Limit and home sensors sit along both sides of a sliding robot arm. On each side of the carriage that holds the arm, a flag must pass through their slots. Datum: x from the carriage's middle, z from the arm's underside, y outward from the carriage's side face (mm).

- Carriage threads: M3 at x 41 and 52, z 58, on both sides.
- Slots: from y −1.3 to 3.7, open at z 28.8, floor at z 19.8.
- At one end stop the limit beam is at x 20.5 and the home beam at x 46.5; at the other end stop the second limit beam is at x 27.
- Limits trip between 7.5 and 11 before the stop, and home must be free when its neighbouring limit trips.
- Relative speed 500 mm/s.
- Two per robot, 600 a year.

The slots lie just outside the carriage's face, so a flat plate screwed to that face runs straight into them. At 1.5 mm thick it has 1.3 mm of air on one side and 2.2 mm on the other. With no bend there is no left or right hand, and one laser-cut blank in stainless 304 serves both sides.

The tongue's edges do the switching. At x 13 the first limit trips 20.5 − 13 = 7.5 mm before its stop. At x 35 the second trips 35 − 27 = 8 mm before the other. When the first limit trips, the home beam is at x 39, clear of the tongue.

The tongue reaches down to z 22, which is 6.8 mm into the slot and 2.2 mm above its floor. A bar 10 mm high carries it from the two screws beside it. Two screws keep the flag from turning.

CAD program (FreeCAD, mm):

```python
"""Arm flag, drawn lying flat: x from the carriage's middle, y up from the arm's underside (the brief's z), z through the thickness (along the brief's y)."""

import FreeCAD as App
import Part
from FreeCAD import Vector

CLEARANCE = {3: 3.4, 4: 4.5, 5: 5.5, 6: 6.6, 8: 9}
SHEET = 1.5
ARM_SIDE = dict(z=58, x=(-52, -41, 0, 41, 52))
ARM_FLAG = dict(tongue=(13, 35), tip=22, high=10, end=57)
UP = Vector(0, 0, 1)

a, b = ARM_FLAG["tongue"]
tip, end = ARM_FLAG["tip"], ARM_FLAG["end"]
low = ARM_SIDE["z"] - ARM_FLAG["high"] / 2
top = ARM_SIDE["z"] + ARM_FLAG["high"] / 2

# corners (u, v, radius)
corners = [(a, tip, 1), (b, tip, 1), (b, low, 2), (end, low, 1), (end, top, 1), (a, top, 1)]
points = [Vector(u, v, 0) for u, v, r in corners]
face = Part.Face(Part.makePolygon(points + points[:1]))
thick = SHEET

part = face.extrude(UP * thick)
for u, v, r in corners:
    middle = Vector(u, v, thick / 2)
    part = part.makeFillet(r, [e for e in part.Edges if e.CenterOfMass.distanceToPoint(middle) < 1e-4])

# screws
for x in ARM_SIDE["x"][-2:]:
    part = part.cut(Part.makeCylinder(CLEARANCE[3] / 2, thick, Vector(x, ARM_SIDE["z"], 0), UP))

result = part
Part.show(result)
```
